We need the soft running surface for the small rollers of an omni wheel that drives a robot inside pipes. There are 36 in each robot, so 432 a year.

It sits on a brass core, 5 mm in diameter and 16.6 mm long, which turns freely on a pin. Take the core's middle as datum. The pin lies 23.75 mm from the wheel's axis and square to it, and the wheel must roll on a true 30 mm radius. Each wheel has six rollers, and the two wheels of an axle are turned 30° to each other, so that the rollers of one bridge the gaps of the other. The roller turns in a window 17 mm wide whose floor lies 17 mm from the wheel's axis.

One roller may take 80 N from the wall. At the same time the wheel drives with up to 52 N along the roller's own axis, and this must not push the surface off its core. Walls are wet, oily and gritty.

Grip on oily walls asks for nitrile rubber, which stands oil. With 432 a year and one simple shape, moulding straight on to the brass core pays and gives the bond as well.

The profile is an arc of 30 mm radius, so that the roller lies on the wheel's circle: 12.5 mm in diameter at the middle and about 10.3 mm toward the ends. Between its rounded edges the arc spans 28.9° of that circle. Six rollers thus cover about half of it, and those of the axle's other wheel nearly all the rest. At the middle it reaches 6.25 mm from the pin, which leaves 0.5 mm to the window's floor. The rubber there is 3.75 mm thick.

It is 16 mm long, so the core stands out by 0.3 mm at each end. The brass, not the rubber, then touches the window's sides.

The drive's 52 N shears the bond over 5 x π x 16 = 251 mm², only 0.2 MPa. The outer edges are rounded by 0.7 mm, because a sharp rubber edge would tear on grit.

CAD program (FreeCAD, mm):

```python
"""Roller."""

import math
import FreeCAD as App
import Part
from FreeCAD import Vector

WHEEL_R = 30
ROLLER_D = 12.5
ROLLER_L = 16
CORE_D = 5
PIN_R = WHEEL_R - ROLLER_D / 2
FILLET_R = 0.7


def make_roller():
    # The rim arc is centred at x = -PIN_R; the corner fillets touch it from inside
    fillet_z = ROLLER_L / 2 - FILLET_R
    fillet_x = math.sqrt((WHEEL_R - FILLET_R) ** 2 - fillet_z ** 2) - PIN_R
    angle = math.asin(fillet_z / (WHEEL_R - FILLET_R))
    mid_angle = (angle + math.pi / 2) / 2

    rim_x = WHEEL_R * math.cos(angle) - PIN_R
    rim_z = WHEEL_R * math.sin(angle)
    mid_x = fillet_x + FILLET_R * math.cos(mid_angle)
    mid_z = fillet_z + FILLET_R * math.sin(mid_angle)

    top_in = Vector(CORE_D / 2, 0, ROLLER_L / 2)
    top_out = Vector(fillet_x, 0, ROLLER_L / 2)
    rim_top = Vector(rim_x, 0, rim_z)
    rim_bottom = Vector(rim_x, 0, -rim_z)
    bottom_out = Vector(fillet_x, 0, -ROLLER_L / 2)
    bottom_in = Vector(CORE_D / 2, 0, -ROLLER_L / 2)

    section = Part.Wire([
        Part.LineSegment(top_in, top_out).toShape(),
        Part.Arc(top_out, Vector(mid_x, 0, mid_z), rim_top).toShape(),
        Part.Arc(rim_top, Vector(ROLLER_D / 2, 0, 0), rim_bottom).toShape(),
        Part.Arc(rim_bottom, Vector(mid_x, 0, -mid_z), bottom_out).toShape(),
        Part.LineSegment(bottom_out, bottom_in).toShape(),
        Part.LineSegment(bottom_in, top_in).toShape(),
    ])
    return Part.Face(section).revolve(Vector(0, 0, 0), Vector(0, 0, 1), 360)


result = make_roller()
Part.show(result)
```
